- Sets a pipette's stroke: ten turns of 1.25 mm cover the range. Heights in mm from its foot at 100 µL; from there it moves 12.5 down and 0.6 up.
- Stop ring: bore Ø6, 2 thick, flush with the foot.
- Nut: M8 × 1.25 in glass-filled PBT, from 2.6 to 9.4.
- Number wheels: Ø8.08 bores up to 28. The lowest has a round key, Ø2.84, centred 4.7 from the axis, from 10 to 13. The screw enters them from above.
- Collet: grips Ø8 between 35 and 37. Its top is the zero stop. Above it the lock's bore is Ø9.2.
- Plunger: a hexagon, 4 across flats, from −1 to 44. It turns the screw and slides 15.5 down.
- Calibration plug: M6 × 0.5, from 44 to 50, adjustable by 1 each way.
- Spring load: 5.2 to 7.3 N upward.
- Wiped with alcohol; 50,000 a year.

Thread, stops and bores share one axis, so this is a turned part. 303 stainless cuts freely and stays strong at the foot, where only 0.7 mm of wall is left at the socket's corners.

The M8 thread runs from 2 to 25 mm; at zero the nut reaches 21.9 mm. Above the keyway the shank is plain Ø8, for the collet. A Ø8.9 collar has its underside at 49.5 mm and lands on the collet after exactly 12.5 mm. The foot is Ø6.05, a 0.05 mm press for the stop ring.

The hexagonal socket, 4.1 mm across flats, is only 10 mm long, so the broach stays short. Above it a Ø4.8 bore clears the plunger's 4.62 mm corners.

The keyway is a round groove, open at the foot so the screw can pass down over the wheel's key. Its floor, 3.2 mm from the axis, lies just below the thread's root. Its edges are obtuse and do not cut the plastic nut; tumbling removes the burrs.

CAD program (OpenSCAD, mm):

```openscad
// Volume screw.

$fn = 96;

RING_PRESS = 0.05;
SCREW_D = 8;
SCREW_L = 50.5;
COLLAR_D = 8.9;
COLLAR_T = 1;
RING_T = 2;
RING_BORE = 6;
SCREW_BORE = 4.8;
SOCKET_AF = 4.1;
SOCKET_L = 10;
SCREW_LEAD_IN = 0.7;
TAP_L = 8.5;
KEYWAY_D = 3;  // a round groove, whose edges are too obtuse to cut the nut
KEYWAY_R = 3.2;
KEYWAY_L = 28;
KEYWAY_X = KEYWAY_R + KEYWAY_D / 2;
PLUG_D = 6;
PLUG_PITCH = 0.5;
END_CHAMFER = 0.3;

eps = 0.01;

module body() {
    ring_r = (RING_BORE + RING_PRESS) / 2;
    rotate_extrude()
        polygon([
            [0, 0],
            [ring_r - END_CHAMFER / 2, 0],
            [ring_r, END_CHAMFER / 2],
            [ring_r, RING_T],
            [SCREW_D / 2 - SCREW_LEAD_IN, RING_T],
            [SCREW_D / 2, RING_T + SCREW_LEAD_IN],
            [SCREW_D / 2, SCREW_L - COLLAR_T],
            [COLLAR_D / 2, SCREW_L - COLLAR_T],
            [COLLAR_D / 2, SCREW_L],
            [0, SCREW_L]
        ]);
}

// a hole of diameter d, from the top down
module top_hole(d, depth) {
    translate([0, 0, SCREW_L - depth])
        cylinder(d = d, h = depth + eps);
}

module socket() {
    translate([0, 0, -eps])
        cylinder(r = SOCKET_AF / 2 / cos(30), h = SOCKET_L + 2 * eps, $fn = 6);
}

module keyway() {
    translate([KEYWAY_X, 0, 0])
        rotate_extrude()
            intersection() {
                hull() {
                    circle(d = KEYWAY_D);
                    translate([0, KEYWAY_L]) circle(d = KEYWAY_D);
                }
                translate([0, -KEYWAY_D])
                    square([KEYWAY_D, KEYWAY_L + 2 * KEYWAY_D]);
            }
}

difference() {
    body();
    top_hole(SCREW_BORE, SCREW_L - SOCKET_L);
    top_hole(PLUG_D - PLUG_PITCH, TAP_L + 1);
    top_hole(PLUG_D, TAP_L);
    socket();
    keyway();
}
```
